- Three copper rings join the coils of a ring motor. This part keeps the first ring off the coils and each ring off the next.
- Copper rings: 241 mm inside, 254 mm outside, 2 mm thick, on the motor's axis.
- Twelve upright wire tails, 3.6 mm thick, stand every 30° on a radius of 130.5 mm. Each ring is brazed to four of them, 90° apart, through tabs 8 mm wide; the next ring uses the four tails 30° further on.
- At every level, at least four tails belong to neither neighbouring ring.
- The motor's inner resin wall is at a radius of 118.5 mm; keep at least 1 mm of resin there.
- 58.4 V at most between rings. Torch brazing close by, then casting in epoxy.
- It must stay centred by itself until the epoxy sets.
- 450 a year.

Brazing heat rules out ordinary plastic film, so this is 1 mm mica board. It is laser-cut, as 450 a year doesn't need a die.

The ring runs from 240 to 255 mm in diameter, so it stands 0.5 mm proud of the copper at both edges, and bare edges can't meet across it. Inside, 1.5 mm of resin still covers it.

Four tabs, 8 mm wide and 90° apart, carry 4 mm holes that drop over tails. I choose four tails that neither neighbouring ring uses. They centre the board, and no brazed joint sits against its tabs. The other eight tails pass outside the ring with 1.2 mm to spare.

Since the pattern moves on by 30° at each level, the same piece, turned by 30°, serves all three places.

The model, in build123d:

```python
"""Ring insulator. It stands proud of the copper, and hangs on tails that are not brazed beside it."""

from math import cos, radians, sin
from build123d import *

TEETH = 24
FIRST_TOOTH = 75
BUS_BORE_R = 120.5
BUS_R = 127
INSULATOR = 1
INSULATOR_LAP = 0.5
TAIL_R = 130.5
TAB_WIDTH = 8
TAB_R = 134.5
TAB_HOLE = 4
TERMINAL_WIDTH = 12
TERMINAL_HEIGHT = 8
TERMINAL_TOP = 136.5
TERMINAL_FOOT = TERMINAL_TOP - TERMINAL_HEIGHT
FORK_WIDTH, FORK_GAP, FORK_HEIGHT = 16, TERMINAL_WIDTH + 0.2, 5


def polar(r, angle):
    return r * cos(radians(angle)), r * sin(radians(angle))


TOOTH_STEP = 360 / TEETH
PAIR_STEP, PAIRS = 2 * TOOTH_STEP, TEETH // 2
SIDE_TABS, MIDDLE_TABS = ([FIRST_TOOTH + PAIR_STEP * k for k in range(first, PAIRS, 3)] for first in (0, 2))
holes = True
tabs = MIDDLE_TABS
thick = INSULATOR
tongue_x = None
holes = holes
lap = INSULATOR_LAP

with BuildPart() as part:
    with BuildSketch():
        Circle(BUS_R + lap)
        with Locations(*[Rot(0, 0, a) for a in tabs]):
            Rectangle(TAB_R, TAB_WIDTH, align=(Align.MIN, Align.CENTER))
        if tongue_x is not None:
            with Locations((tongue_x, 0)):
                Rectangle(FORK_WIDTH, TERMINAL_FOOT + FORK_HEIGHT, align=(Align.CENTER, Align.MIN))
            with Locations((tongue_x, TERMINAL_FOOT)):
                Rectangle(FORK_GAP, FORK_HEIGHT, align=(Align.CENTER, Align.MIN), mode=Mode.SUBTRACT)
        Circle(BUS_BORE_R - lap, mode=Mode.SUBTRACT)
        if holes:
            with Locations(*[polar(TAIL_R, a) for a in tabs]):
                Circle(TAB_HOLE / 2, mode=Mode.SUBTRACT)
    extrude(amount=thick)

result = part.part
```
